Under a plasma cutting table, each slag drawer runs between two of these members, which bridge two level sills 60 mm wide and 1,720 mm apart and are welded to them. Measured from the middle of the span and the sills' tops, a channel 1,828 mm long and 15 mm wide must lie 50 mm up, welded to the member, and a track roller with a 10 mm stud must sit 870 mm toward the drawer's mouth and 38 mm up; below the channel nothing may reach past 896 mm, where the side panels' lips begin. With the loaded drawer pulled out, the roller presses down with 1,195 N and the drawer's rear wheel lifts the channel with 533 N at 382 mm from the middle, amid dust and warm slag; 480 are needed a year.

The member has to carry a channel at a set height and hold one roller, so a plain flat bar on edge does both. I take 50 x 12 mm S235: the 50 mm sets the channel's height directly, and the 12 mm gives the roller's stud a firm seat.

The bar is sawn to 1,780 mm, which lands 30 mm on each sill and stays 6 mm short of the panel lips at each end. The roller's hole is 10.2 mm, 870 mm from the middle. That places it above the sill, so the 1,195 N goes straight down and does not bend the span.

The rear wheel's lift is the bending case. 533 N at 382 mm from the middle gives about 189 N·m over a 1,750 mm span; divided by 5,000 mm³ that is 38 MPa, without counting the channel. Sawing and one drilled hole are all the work it needs.

The model, in CadQuery:

```python
"""Bearer. Carries a runner, and the roller at the drawer's mouth."""

import cadquery as cq

FOOT_H = 115
SILL_H = 120
SILL_TOP = FOOT_H + SILL_H
BEARER_W = 12
BEARER_H = 50
BEARER_L = 1780
RUNNER_T = 3
RUNNER_Z = SILL_TOP + BEARER_H
TRACK_H = 30
ROLLER_D = 22
ROLLER_HOLE = 10.2
WHEEL_Z = RUNNER_Z + RUNNER_T + ROLLER_D / 2
ROLLER_X = 870
ROLLER_Z = WHEEL_Z - (TRACK_H + ROLLER_D) / 2

bearer = (
    cq.Workplane("XY")
    .box(BEARER_L, BEARER_W, BEARER_H, centered=(True, True, False))
    .faces("<Y")
    .workplane(origin=(ROLLER_X, 0, ROLLER_Z - SILL_TOP))
    .hole(ROLLER_HOLE)
)

result = bearer
```
